Each lower corner of a bench cabinet needs a mounting for a screw-adjusted foot. Positions count from the cabinet's side face and its end face (front or rear).

- The part fits against the underside of two 35 mm wide aluminium bars that meet at the corner. The underside is flat from 15 mm inside the side face.
- Screw holes, 2.8 mm, are waiting in the bars: one 24 mm from the side face and 77 mm from the end face, the other 78 mm and 21 mm.
- The foot's axis is 50 mm from the side face and 45 mm from the end face, in the open space between the bars. Its M8 stud runs in a self-clinching nut with a 10.5 mm shank, 2.2 mm long, whose head sits on top. The foot's neck seats flat underneath.
- On an uneven bench one foot takes 113 N.
- Two corners are mirror images of the other two.
- Damp cloths and mild detergent reach it.
- 8,000 a year are needed.

Mirrored corners would normally need two parts. A flat plate does both jobs: it is turned over for two of the corners, and the nut is pressed in from whichever face is on top. At 8,000 a year I stamp it from DC01.

The plate covers 100 x 100 mm, with its inner corner cut off diagonally. It bears on both bars, and the foot stands between these bearing areas. Its load therefore presses the plate against the frame and doesn't pull on the two screws, which pass through 3.8 mm holes.

The thickness is 3 mm, so the nut's 2.2 mm shank ends inside the plate and the foot's neck can seat flat. Across the corner the plate bridges 35 mm. Counting only a strip 20 mm wide, less the nut's hole, the stress is 67 MPa (113 N x 21 x 14 / 35 mm, over 9.5 x 3² / 6), below DC01's yield of at least 140 MPa.

Powder coating resists the damp. The 10.5 mm hole is masked so that the nut grips bare steel.

The part in OpenSCAD (millimetres):

```openscad
// Foot plate. x and y count from the middle of the cabinet:
// the end face is at x = 181 and the side face at y = 200.

$fn = 96;

CLEAR = 3.8;
FOOT_AT = [136, 150];
FOOT_PLATE = [[67, 185], [67, 165], [147, 85], [167, 85], [167, 185]];
FOOT_PLATE_T = 3;
FOOT_SCREWS = [[104, 176], [160, 122]];
CLINCH_HOLE = 10.5;

linear_extrude(height = FOOT_PLATE_T, center = true)
    difference() {
        offset(r = FOOT_PLATE_T)
            offset(delta = -FOOT_PLATE_T)
                polygon(FOOT_PLATE);
        for (p = FOOT_SCREWS)
            translate(p)
                circle(d = CLEAR);
        translate(FOOT_AT)
            circle(d = CLINCH_HOLE);
    }
```
